This part carries a crawler's toothed drive pulley and turns it from a gearhead, keeping the belt's pull off the gearhead's shaft. With distances in mm outward from the hull's side, the 12 mm shaft ends at 26 and has a 4 × 4 × 18 key from 6 to 24; a lip seal for a 20 mm shaft sits at 5.5 to 9.5, and two 6804 bearings (20 × 32 × 7) at 10 to 17 and 42 to 49. The pulley's web lies from 26 to 35, with a 23 mm bore and four holes for M4 on a 34 circle. Peak torque is 15 N m, which makes a belt pull of 340 N; water must not reach the gearhead along the shaft, the outer bearing goes on last, and 80 are made a year.

Torque enters through a short key, so the hub is turned from 7075-T6. At 15 N m the key's flank carries about 2,200 N on 14 × 1.5 mm, or roughly 105 MPa. Both bearing seats and the bore are cut in one chucking, so that they share an axis. The keyway is then broached, and the surface is hard anodised, because the lip seal runs on it.

The seats are 19.98 mm, so the hub slides into both bearings, and its outer shoulder leaves 0.3 mm of end float. The bore is 12.05 mm: the hub's own bearings guide it, and the play takes up what is out of line with the shaft.

A 44 mm flange, 7 mm thick, ends at 26 and takes the pulley's four M4 screws, while a 22.95 mm seat centres the web. Behind the key, the bore steps to 16 mm for a press-in plug that keeps water out. The keyway's corners lie √(7.8² + 2²) = 8.05 mm from the axis, so the broach scores the plug's seat about 0.05 mm deep on its way through, and a dry plug would leak there. The plug is therefore pressed in with retaining compound, which fills the marks. The compound sets slowly between a stainless plug and hard anodise, so an activator goes on first.

CAD program (FreeCAD, mm):

```python
"""Drive hub."""

import math

import FreeCAD as App
import Part
from FreeCAD import Vector

Z = Vector(0, 0, 1)


def circle_of(d, count, start=0):
    return [polar(d / 2, start + k * 360 / count) for k in range(count)]


def polar(r, angle):
    return (r * math.cos(math.radians(angle)), r * math.sin(math.radians(angle)))


def block(x0, x1, y0, y1, z0, z1):
    return Part.makeBox(x1 - x0, y1 - y0, z1 - z0, Vector(x0, y0, z0))


def turned(*outline):
    """A body of revolution about z from (diameter, z) corners."""
    points = [Vector(d / 2, 0, z) for d, z in outline]
    return Part.Face(Part.makePolygon(points + points[:1])).revolve(Vector(0, 0, 0), Z, 360)


INNER_T = 4
BELT_W, BELT_Z = 50, 5
BELT_MID, OUTER_Z = BELT_Z + BELT_W / 2, BELT_Z + BELT_W
PULLEY_BOLTS = circle_of(34, 4, 45)
WEB = (-4, 5)
HUB_D = 23
CUP_H = 13
CUP_SEAT = 6
HUB_FLANGE = (19, BELT_MID + WEB[0])
HUB_FLOAT, HUB_SEAT = 0.3, 19.98  # it slides into both bearings, with end float; retaining compound holds the inner one
HUB_ENDS, HUB_SHOULDERS, KEY_END = (5, OUTER_Z - CUP_SEAT), (INNER_T + CUP_H, OUTER_Z - CUP_H - HUB_FLOAT), 28
HUB_OUTSIDE = [
    (18.6, HUB_ENDS[0]), (HUB_SEAT, HUB_ENDS[0] + 1.2), (HUB_SEAT, HUB_SHOULDERS[0]), (HUB_D, HUB_SHOULDERS[0]), (HUB_D, HUB_FLANGE[0]), (44, HUB_FLANGE[0]), (44, HUB_FLANGE[1]),
    (HUB_D - 0.05, HUB_FLANGE[1]), (HUB_D - 0.05, HUB_SHOULDERS[1]), (HUB_SEAT, HUB_SHOULDERS[1]), (HUB_SEAT, HUB_ENDS[1] - 0.5), (19, HUB_ENDS[1]),
]
HUB_PLUG, HUB_PLAY = (16, 5), 0.05  # a core plug, pressed in with retaining compound, shuts the bore behind the key; the play on the gearhead's shaft takes up what is out of line
HUB_PLUG_Z, HUB_RELIEF = KEY_END + HUB_PLUG[1], 16.4  # the plug stops on the bore's floor, where it swells no bearing seat
HUB_BORE = [
    (13, HUB_ENDS[0]), (12 + HUB_PLAY, HUB_ENDS[0] + 0.5), (12 + HUB_PLAY, KEY_END), (HUB_PLUG[0], KEY_END), (HUB_PLUG[0], HUB_PLUG_Z + 0.5),
    (HUB_RELIEF, HUB_PLUG_Z + 1.2), (HUB_RELIEF, HUB_ENDS[1] - 0.4), (HUB_RELIEF + 0.8, HUB_ENDS[1]),
]
KEY_W, KEYWAY_TO = 4, 7.8  # DIN 6885
HUB_HOLES = [
    Part.makeCylinder(4 / 2, HUB_FLANGE[1] - HUB_FLANGE[0], Vector(x, y, HUB_FLANGE[0]))
    for x, y in PULLEY_BOLTS
]

hub = turned(*HUB_OUTSIDE, *reversed(HUB_BORE))
hub = hub.cut(block(0, KEYWAY_TO, -KEY_W / 2, KEY_W / 2, HUB_ENDS[0], KEY_END))
hub = hub.cut(HUB_HOLES)

result = hub.removeSplitter()
Part.show(result)
```
